This part closes the top and rear of a rack-mounted power electronics case and lets out its warm air. Sizes are from the middle of the case (x), the outer face of its rear wall (y, forwards) and the underside of its floor (z).
- The case is 440 wide and 126.5 mm high. Its rear wall is only 66 mm high, and closes the case behind the connectors. The back of the front panel is at y = 274.5.
- M3 threads in the top flanges: x = ±213.5, y = 19.5, 151.5 and 267.5.
- At the rear, z = 8: an M3 thread at x = -197 and an M4 earth screw, with a serrated washer under its head, at x = 197.
- Connectors stand out of the rear wall from x = -188 to -10, up to z = 31.3. The part must come off upwards with their cables plugged in.
- About 80 W of heat leaves by convection. No finger may enter.
- Rack opening: 132 mm high.
- 800 a year, indoors.

Top and rear are one sheet of 1.5 mm steel with a single bend, punched and powder coated. One piece leaves no seam at the rear edge and comes off in one movement.

The rear skirt has a notch 378 mm wide and 32 mm high, open at the bottom. It passes 0.7 mm above the tallest connector, so the cover lifts straight up. On the right it runs on past the connectors. The legs beside it are 31 mm wide and hold the two rear screws.

Warm air leaves through six rows of 58 slots, 3 x 25 mm each, 261 cm² in all. A width of 3 mm keeps fingers out, and 11 mm of solid sheet between rows keeps the top stiff.

Seven holes are countersunk, so their heads hardly stand out in the rack. The earth screw gets a plain 4.5 mm hole. On the outside, a spot 10 mm across round this hole must be masked from the powder, so that the screw's washer bites bare steel and earths the cover. The front edge stops 0.6 mm short of the panel, so that the cover drops in without scraping it.

The model, in CadQuery:

```python
"""Cover. Slotted top and rear skirt; the notch passes over the connectors.

Here y = 0 is the skirt's outer face, 1.5 mm behind the rear wall, and z = 0 is where
the case's feet stand, 8 mm below its floor: add 1.5 to the brief's y and 8 to its z.
"""

import cadquery as cq

W, D, H = 440, 276, 128
FOOT_H = 8
T, R = 1.5, 1  # sheet and inside bend radius
BEND = R + T
TOP = FOOT_H + H
COVER_GAP = 0.6  # behind the front panel
CLEAR = {2.5: 2.9, 3: 3.4, 4: 4.5, 6: 7.5}  # clearance holes
CSK_D = 5.7
CSK_HOLE = 3.5
SLOT_W, SLOT_L, SLOT_PITCH, ROW_PITCH = 3, 25, 7.25, 36
TOP_VENTS = (0, D / 2, 58, 6)  # middle x and y, slots in a row, rows
NOTCH_W, NOTCH_H, NOTCH_R = 378, 32, 12
LOW_Z = FOOT_H + 8
TOP_SCREWS = [(s * 213.5, y) for s in (-1, 1) for y in (21, 153, 269)]
REAR_SCREW, EARTH_SCREW = (-197, LOW_Z), (197, LOW_Z)

# Sheet folded from the rear skirt into the top
cover = (
    cq.Workplane("YZ")
    .moveTo(0, FOOT_H)
    .lineTo(0, TOP - BEND)
    .tangentArcPoint((BEND, BEND))
    .lineTo(D - COVER_GAP, TOP)
    .lineTo(D - COVER_GAP, TOP - T)
    .lineTo(BEND, TOP - T)
    .tangentArcPoint((-R, -R))
    .lineTo(T, FOOT_H)
    .close()
    .extrude(W / 2, both=True)
)

notch = (
    cq.Workplane("XZ", origin=(0, 0, FOOT_H))
    .rect(NOTCH_W, 2 * NOTCH_H)
    .extrude(-T)
    .edges("|Y")
    .fillet(NOTCH_R)
)
cover = cover.cut(notch)

x, y, count, rows = TOP_VENTS
cover = (
    cover.faces(">Z")
    .workplane(origin=(x, y, TOP))
    .rarray(SLOT_PITCH, ROW_PITCH, count, rows)
    .rect(SLOT_W, SLOT_L)
    .cutBlind(-T)
)

cover = (
    cover.faces(">Z")
    .workplane(origin=(0, 0, TOP))
    .pushPoints(TOP_SCREWS)
    .cskHole(CSK_HOLE, CSK_D, 90)
    .faces("<Y")
    .workplane(origin=(0, 0, 0))
    .pushPoints([REAR_SCREW])
    .cskHole(CSK_HOLE, CSK_D, 90)
    .faces("<Y")
    .workplane(origin=(0, 0, 0))
    .pushPoints([EARTH_SCREW])
    .hole(CLEAR[4])
)

result = cover
```
